A wheel's outer bearing sits in a cap behind a 3 mm support plate. During assembly the cap must find the axle's line by itself, and then be clamped. Your piece goes on the plate's outer face, under the heads of the clamping screws.

From the axle's centre: two M3 button screws, heads 5.7 mm across, lie 13 mm to each side on a level line. They thread into the cap. Their holes in the plate are 5 mm, so cap, screws and your piece can shift by 1 mm together. The axle's 10 mm end stands 2 mm proud of the plate and turns. The plate's lower end is an arc of 24 mm radius, centred 7.5 mm above the axle; stay inside it.

The clamped joint holds about 100 N across the screws. Two per robot, twelve a year.

A 5.7 mm head over a 5 mm hole has 0.35 mm of edge to sit on. Shifted by 1 mm, it would slip into the hole on one side. So the heads need a common washer that moves with them.

It is a flat lozenge, laser-cut from 2 mm aluminium 5052 and powder coated. Its screw holes are 3.4 mm, close to the thread, so that it follows the cap. The middle hole is 11 mm and leaves the turning axle 0.5 mm all round.

The outline has a 13 mm radius in the middle and 7 mm radii about the screws, 40 by 26 mm in all. Pushed 1 mm sideways, it still covers the plate's 5 mm holes. It also stays inside the plate's rounded end, which is 22.8 mm to each side at axle height.

The model, in OpenSCAD:

```openscad
// Cap flange.

$fn = 96;

SIDES = [-1, 1];
SHEET = 2;
CLEAR_3 = 3.4;
OUTER_BEARING = [10, 19, 5];
CAP_SCREW_X = 13;
CAP_FLANGE_R = 13;
CAP_FLANGE_TIP_R = 7;

eps = 0.01;

// Holes through the sheet at the points.
module holes(d, depth, points) {
    for (p = points)
        translate([p[0], p[1], -eps])
            cylinder(d = d, h = depth + 2 * eps);
}

// The lozenge under the cap's screws. Cap and flange float on the wheel plate,
// find the axle's line, and are tightened last.
module cap_flange() {
    difference() {
        linear_extrude(SHEET)
            hull() {
                circle(r = CAP_FLANGE_R);
                for (a = SIDES)
                    translate([a * CAP_SCREW_X, 0])
                        circle(r = CAP_FLANGE_TIP_R);
            }
        holes(OUTER_BEARING[0] + 1, SHEET, [[0, 0]]);
        holes(CLEAR_3, SHEET, [for (a = SIDES) [a * CAP_SCREW_X, 0]]);
    }
}

cap_flange();
```
